Above the kiosk's window runs a visible band that closes the front and both front corners up to the roof. We need 200 a year, in the cabinet's white.

Heights are from the floor; x is from the middle, depth from the cabinet's front face.

- The window opening ends at 1,930.
- The front corners have an outside radius of 250, and the cabinet is 1,700 wide.
- The side walls start at depth 280, flush with this band.
- The roof's top is at 2,160, and its edge lies 4.2 inside the cabinet's outside. Three packers on it, 2 thick, carry 4.8 mm screws from above at x −500, 0 and 500, depth 24.
- A frame tube lies behind, its face at depth 4 between heights 1,970 and 2,010, and follows both corners at the same distance from the outside; 2 mm foam tape bonds to it along the middle 800.

A light strip is bonded along the lower 50 mm. Expect knocks in transport, and wet cleaning.

I make the band from one sheet of 2 mm DC01, so that no seam shows at the front. Its inner face then lies at depth 2, which leaves exactly the tape's 2 mm to the frame tube. The blank is laser cut, about 2.04 m long when flat; both corners are rolled to 250 outside. The cut edges, drawn square, are broken by 0.3 mm, because powder comes out thin on a sharp edge. Powder coat gives the white and protects against cleaning water.

At the top a flange folds in by 36 mm and sits on the packers. The screws at depth 24 keep 12 mm to its edge. It runs only along the straight front, 1,160 mm, because a fold cannot follow the rolled corners. Round the corners and along the sides the wall ends at 2,160, level with the roof. The 2.2 mm between the wall and the roof's edge, and the 2 mm under the flange, are filled with sealant.

The screw holes are 5.5 mm for 4.8 mm screws, which leaves some room to align the band. Its ends stop 0.4 mm short of the side walls, for sealant.

Tape along the middle 800 alone is too weak for knocks in transport, because nothing but sealant then holds the two ends: beyond the flange about 440 mm of sheet stands free on each side, and without sealant a pull of 20 N bends its end out by some 11 mm. So I run the same foam tape, 25 wide, on along the frame tube round both corners to the band's ends, about 620 mm more on each side. It fits there too: the band's corners have an inside radius of 248 and the tube's an outside one of 246. If the last 30 mm of tape takes those 20 N alone, it bears 20 / (30 × 25) = 0.027 N/mm², about a third of the 0.085 that is usual for acrylic foam tape under short loads. The ends are spread by hand, some 5 mm each, while the band goes on, so that they don't catch on the tape, and are then pressed home.

CAD program (FreeCAD, mm):

```python
"""Fascia. z is the height from the floor; y = 0 is the middle of the cabinet's depth, so its front face is y = -800."""

import FreeCAD as App
import Part
from FreeCAD import Vector

WIDTH, DEPTH, HEIGHT = 1700, 1600, 2164
FRONT_R = 250
SKIN = 2
SIDE_X = WIDTH / 2
FRONT_Y = -DEPTH / 2
FRONT_SEAM = -520
SEAM_GAP = 0.4
RETURN_FLANGE = 36
LINTEL_Z = 1930
FIT_GAP = 2  # to the frame tube, for foam tape that runs round both corners to the band's ends
TUBE = 40
RING_INSET = SKIN + FIT_GAP + TUBE / 2
RING_Y = FRONT_Y + RING_INSET
FRONT_SCREWS_X = (-500, 0, 500)
PILOT_CLEAR = 5.5

WALL_HIGH = HEIGHT - 2 * SKIN
FRONT_FLANGE_X = SIDE_X - FRONT_R - 20


def front_block(inset):
    """Block with both front corners rounded, inset from the outside of the wall."""
    x, y = SIDE_X - inset, FRONT_Y + inset
    length = FRONT_SEAM - SEAM_GAP - FRONT_Y
    block = Part.makeBox(2 * x, length, WALL_HIGH - LINTEL_Z, Vector(-x, y, LINTEL_Z))
    corners = [e for e in block.Edges if abs(e.CenterOfMass.x) > x - 0.1 and e.CenterOfMass.y < y + 0.1]
    return block.makeFillet(FRONT_R - inset, corners)


def flange_block(inset):
    """Block with its top front edge rounded, inset from the outside of the return flange."""
    y, top, low = FRONT_Y + inset, HEIGHT - inset, WALL_HIGH - 1
    block = Part.makeBox(2 * FRONT_FLANGE_X, RETURN_FLANGE, top - low, Vector(-FRONT_FLANGE_X, y, low))
    bend = [e for e in block.Edges if e.CenterOfMass.y < y + 0.1 and e.CenterOfMass.z > top - 0.1]
    return block.makeFillet(2 * SKIN - inset, bend)


wall = front_block(0).cut(front_block(SKIN))
flange = flange_block(0).cut(flange_block(SKIN))
fascia = wall.fuse(flange).removeSplitter()

holes = [Part.makeCylinder(PILOT_CLEAR / 2, SKIN, Vector(x, RING_Y, HEIGHT - SKIN)) for x in FRONT_SCREWS_X]
fascia = fascia.cut(holes)

result = fascia
Part.show(result)
```
